If control of the robot's base axis fails, this pin has to stop the turning arm. All heights are from the top face of the iron post that holds it.

- The post has a bore 20 mm across and 48 deep. A slot crosses its upper 20 mm, 51 long in the direction of the blow and 14.3 wide.
- An M6 screw crosses the post 17 mm down, its axis 11.5 mm from the bore's, and can hold the pin down.
- A lug on the arm comes from either side. Its lower edge passes 3 mm above the post, and it bears 50 kN.
- Nothing may stand more than 13 mm above the post, because another part swings over it.

The blow is 265 J. The pin may be spoiled by it, but must not let the lug past. Coolant reaches it. We build 300 robots a year, with one pin each.

A stiff pin would meet 265 J with a very high force, so this one absorbs the energy by bending. That needs tough steel: 42CrMo4, turned from bar sold quenched and tempered, with a yield of about 750 MPa.

The free part is 14 mm across, which fits the slot. It yields at 14³/6 × 750 = 343 N m, so the blow bends it by 265/343 = 0.77 rad, or 44°. The lug's lower edge acts 23 mm above the slot's floor, which gives 343/0.023 = 15 kN, well under the lug's 50.

The pin stands 31 mm free, 11 of them above the post. Bent by 44°, its tip is still about 3 mm above the lug's lower edge. The root is 19.96 mm across and 28 long, with nearly three times the bending strength, so it stays straight and can be drawn out. Its shoulder lies under the M6 screw. A 2 mm radius eases the step where the pin bends.

The part in FreeCAD (millimetres):

```python
"""Stop pin, upright. z = 0 is the foot of its root, 48 below the top face of the post."""

import math

import FreeCAD as App
import Part
from FreeCAD import Vector

PLAY = 0.04
STOP_PIN_D = 14
STOP_PIN_OUT = 11  # above the post, where another part swings over it
STOP_POCKET_DEPTH = 20
STOP_ROOT_D, STOP_ROOT_L, STOP_ROOT_R = 20, 28, 2  # the pin's root stays straight

STOP_PIN_L, STOP_PIN_R, STOP_SEAT_R = STOP_ROOT_L + STOP_POCKET_DEPTH + STOP_PIN_OUT, STOP_PIN_D / 2, (STOP_ROOT_D - PLAY) / 2

# Half profile in the XZ plane, open at the rounded corner between root and pin
outline = Part.makePolygon([
    Vector(STOP_PIN_R, 0, STOP_ROOT_L + STOP_ROOT_R),
    Vector(STOP_PIN_R, 0, STOP_PIN_L - 1),
    Vector(STOP_PIN_R - 1, 0, STOP_PIN_L),
    Vector(0, 0, STOP_PIN_L),
    Vector(0, 0, 0),
    Vector(STOP_SEAT_R - 1, 0, 0),
    Vector(STOP_SEAT_R, 0, 1),
    Vector(STOP_SEAT_R, 0, STOP_ROOT_L),
    Vector(STOP_PIN_R + STOP_ROOT_R, 0, STOP_ROOT_L),
])
inset = STOP_ROOT_R * (1 - math.sqrt(0.5))
corner = Part.Arc(
    Vector(STOP_PIN_R + STOP_ROOT_R, 0, STOP_ROOT_L),
    Vector(STOP_PIN_R + inset, 0, STOP_ROOT_L + inset),
    Vector(STOP_PIN_R, 0, STOP_ROOT_L + STOP_ROOT_R),
).toShape()

half = Part.Face(Part.Wire(outline.Edges + [corner]))
pin = half.revolve(Vector(0, 0, 0), Vector(0, 0, 1), 360)

result = pin
Part.show(result)
```
